This toothed pulley drives the hollow input shaft of a robot's forearm reducer.

Datum: the shaft's end face. The shaft is 42 mm outside and 27 inside, with six M3 threads on a 35 mm circle in its end. A separate cable tube, 26 mm across, runs through the shaft and on through the pulley. A wall stands 10 mm behind the datum.

The belt is HTD with 5 mm pitch, 9 mm wide, and its middle runs 2.25 mm in front of the datum. The motor's pulley has 24 teeth and flanges on both sides; we need a reduction of 1.5. The belt goes on last, slack, from the free end.

Speed reaches 2,900 rpm and torque about 4 N m, with frequent reversals. The room is dry and closed. 400 a year.

A reduction of 1.5 from 24 teeth gives 36. The motor reverses this pulley all day, so I want little inertia: 6061-T6, turned, with the grooves milled.

It is 11.5 mm wide for the 9 mm belt and lies centred on the belt's line. It reaches 3.5 mm back over the shaft, where a 42 mm bore centres it, and 8 mm forward as a web against the shaft's end. That leaves 6.5 mm to the wall. The web has a 27 mm hole, which clears the cable tube by 0.5 mm all round.

Six M3 screws clamp the web. At 4 N m each carries only 4 / 0.0175 / 6 = 38 N.

The motor's pulley already guides the belt, so this one has no flanges. Its free end has a 1 mm chamfer, over which the slack belt slides on.

CAD program (FreeCAD, mm):

```python
"""Roll pulley. Its free end is z = 0 and z runs toward the wall; the shaft's end face, the datum, lies at z = 8.
The motor's pulley has the flanges that guide the belt."""

import math
import FreeCAD as App
import Part
from FreeCAD import Vector

LEAD_IN = 0.5
CLEARANCE = {3: 3.4, 4: 4.5, 5: 5.5, 6: 6.6, 8: 9, 10: 11, 14: 16}


def polar(radius, angle):
    return Vector(radius * math.cos(math.radians(angle)), radius * math.sin(math.radians(angle)), 0)


def ring(diameter, count):
    """Spots on a bolt circle; they straddle the x axis."""
    return [polar(diameter / 2, 180 / count + k * 360 / count) for k in range(count)]


def outline(circles):
    """The face that a band takes anticlockwise round circles (centre, r); a negative r is a hollow."""
    pairs = list(zip(circles, circles[1:] + circles[:1]))
    normals = [math.degrees(math.atan2((b - a).y, (b - a).x) - math.acos((ra - rb) / (b - a).Length)) for (a, ra), (b, rb) in pairs]
    edges = []
    for k, ((a, ra), (b, rb)) in enumerate(pairs):
        came, goes = normals[k - 1], normals[k]
        sweep = (goes - came) % 360 if ra > 0 else -((came - goes) % 360)
        edges.append(Part.Arc(*(a + polar(ra, came + sweep * t) for t in (0, 0.5, 1))).toShape())
        edges.append(Part.LineSegment(a + polar(ra, goes), b + polar(rb, goes)).toShape())
    return Part.Face(Part.Wire(edges))


BELT_PITCH = 5
ROLL_TEETH = 36
GROOVE_DEEP, GROOVE_ROOT, GROOVE_TIP, GROOVE_FLARE, PITCH_LINE = 2.2, 1.6, 0.5, 7, 0.57  # HTD 5M: depth, root and tip radius, degrees a flank, tip under the pitch circle
ROLL_INPUT_D = 42
ROLL_HOLLOW = 27
ROLL_PULLEY_WIDE = 11.5
ROLL_PULLEY_PILOT = 3.5
ROLL_PULLEY_WEB = ROLL_PULLEY_WIDE - ROLL_PULLEY_PILOT
ROLL_PULLEY_SCREWS = ring(35, 6)
ROLL_PULLEY_LEAD = 1  # the belt is slid on over it


def tip_radius(teeth):
    return BELT_PITCH * teeth / math.pi / 2 - PITCH_LINE


def groove(teeth):
    """The circles of the groove on +x: the rounded tip before it, its root, the tip after it."""
    tip, aside = tip_radius(teeth) - GROOVE_TIP, (GROOVE_ROOT + GROOVE_TIP) / math.cos(math.radians(GROOVE_FLARE))
    x = math.sqrt(tip**2 - aside**2)
    return [
        (Vector(x, -aside, 0), GROOVE_TIP),
        (Vector(tip_radius(teeth) - GROOVE_DEEP + GROOVE_ROOT, 0, 0), -GROOVE_ROOT),
        (Vector(x, aside, 0), GROOVE_TIP),
    ]


def toothed_face(teeth):
    circles = []
    for k in range(teeth):
        turn = App.Rotation(Vector(0, 0, 1), 360 * k / teeth)
        circles += [(turn.multVec(centre), r) for centre, r in groove(teeth)]
    return outline(circles)


def roll_pulley_bore():
    r = ROLL_INPUT_D / 2
    return [
        Part.makeCylinder(ROLL_HOLLOW / 2, ROLL_PULLEY_WIDE),
        Part.makeCylinder(r, ROLL_PULLEY_PILOT, Vector(0, 0, ROLL_PULLEY_WEB)),
        Part.makeCone(r, r + LEAD_IN, LEAD_IN, Vector(0, 0, ROLL_PULLEY_WIDE - LEAD_IN)),
    ]


def roll_pulley_lead():
    """The 45 degree cone that the teeth stay within."""
    r = tip_radius(ROLL_TEETH) - ROLL_PULLEY_LEAD
    return Part.makeCone(r, r + ROLL_PULLEY_WIDE, ROLL_PULLEY_WIDE)


part = toothed_face(ROLL_TEETH).extrude(Vector(0, 0, ROLL_PULLEY_WIDE))
part = part.common(roll_pulley_lead())
for tool in roll_pulley_bore():
    part = part.cut(tool)
for spot in ROLL_PULLEY_SCREWS:
    part = part.cut(Part.makeCylinder(CLEARANCE[3] / 2, ROLL_PULLEY_WEB + 0.5, spot))

result = part.removeSplitter()
Part.show(result)
```
